Single-acting lift cylinder, 1,490 mm stroke, designed for 160 bar under the piston; the rod side only breathes air. Design the barrel.

Its lower end is welded to a base with a 49.8 mm spigot, 10 mm high. The piston, 49.6 mm in diameter and 108 mm long, rests on that spigot; its seal and guide ring run in a 50 mm bore, and the ring's upper edge is 76 mm below the piston's top. From above, a gland enters with a nose 51.9 mm in diameter and 40 mm long, its flange seated on the barrel's end. The piston stops against the nose. A collar bored 60.3 mm slides over the upper end and is welded on. An M5 breather must open into the rod side. The seal is pushed in from the top and must not be cut. 600 a year.

Length follows from the stack: 10 mm spigot, 108 mm piston, 1,490 mm stroke and 40 mm nose make 1,648 mm. I saw it from honed cylinder tube, 60 outside and 50 inside. The seal's running surface then comes finished from the mill, and no long bore has to be machined. S355 welds well to base and collar. At 160 bar the hoop stress is 16 × (30² + 25²) / (30² − 25²) = 89 MPa.

The top is opened to 52 mm over a depth of 48 mm. That receives the gland's nose and reaches past the breather's thread, which sits 43 mm below the end, just under the nose. A fitting sleeve in this wider mouth carries the seal past the thread's edge. A taper leads from the mouth into the bore. It closes by 1 mm in radius over 4 mm of length, 14° to the axis, and its edge to the bore is rounded to a radius of 2 mm. Over only 0.6 mm of length it would stand at 59°, too steep for the seal, and its edge could cut the lips.

At full stroke the guide ring stops 116 mm below the end, so in service neither ring nor seal crosses the breather hole.

CAD program (OpenSCAD, mm):

```openscad
// Cylinder barrel.

$fn = 96;

FORK_LOW = 50;
FORK_HIGH = 3000;
LIFT = (FORK_HIGH - FORK_LOW) / 2;
RESERVE = 15;  // the top limit switch ends the lift, and the pistons have the reserve to stop in
STROKE = LIFT + RESERVE;
PLATE = 20;
BELLY = 55;
FLOOR = BELLY + PLATE;
FOOT_TOP = FLOOR + PLATE;
CYL_D = 60;
CYL_BORE = 50;
BASE_H = 50;
BASE_SPIGOT = 10;
PISTON_H = 108;
GLAND_NOSE = 40;
ROD_SOCKET = 68;
ROD_Z = FOOT_TOP + BASE_H + BASE_SPIGOT + PISTON_H - ROD_SOCKET;
BARREL_Z = FOOT_TOP + BASE_H;
BARREL_TOP = ROD_Z + ROD_SOCKET + STROKE + GLAND_NOSE;
VENT_Z = BARREL_TOP - GLAND_NOSE - 3;
BARREL_L = BARREL_TOP - BARREL_Z;
MOUTH_R = 26;
MOUTH_L = GLAND_NOSE + 8;

// 14 degrees and a rounded edge lead the seal in
LEAD_L = 4;
LEAD_A = atan((MOUTH_R - CYL_BORE / 2) / LEAD_L);
EDGE_R = 2;
EDGE_STEPS = 8;
BARREL_MOUTH = [
    [MOUTH_R + 0.5, 0],
    [MOUTH_R, -0.5],
    [MOUTH_R, -MOUTH_L],
    for (i = [0 : EDGE_STEPS])
        let (a = 180 - LEAD_A * (1 - i / EDGE_STEPS))
        [CYL_BORE / 2 + EDGE_R + EDGE_R * cos(a),
         -MOUTH_L - LEAD_L - EDGE_R * tan(LEAD_A / 2) + EDGE_R * sin(a)]
];

module barrel() {
    rotate_extrude()
        polygon([
            [CYL_BORE / 2, 0],
            [CYL_D / 2, 0],
            [CYL_D / 2, BARREL_L],
            for (c = BARREL_MOUTH) [c[0], BARREL_L + c[1]]
        ]);
}

difference() {
    barrel();
    // vent, through one wall
    translate([0, 0, VENT_Z - BARREL_Z])
        rotate([0, 90, 0])
            cylinder(d = 5, h = CYL_D);
}
```
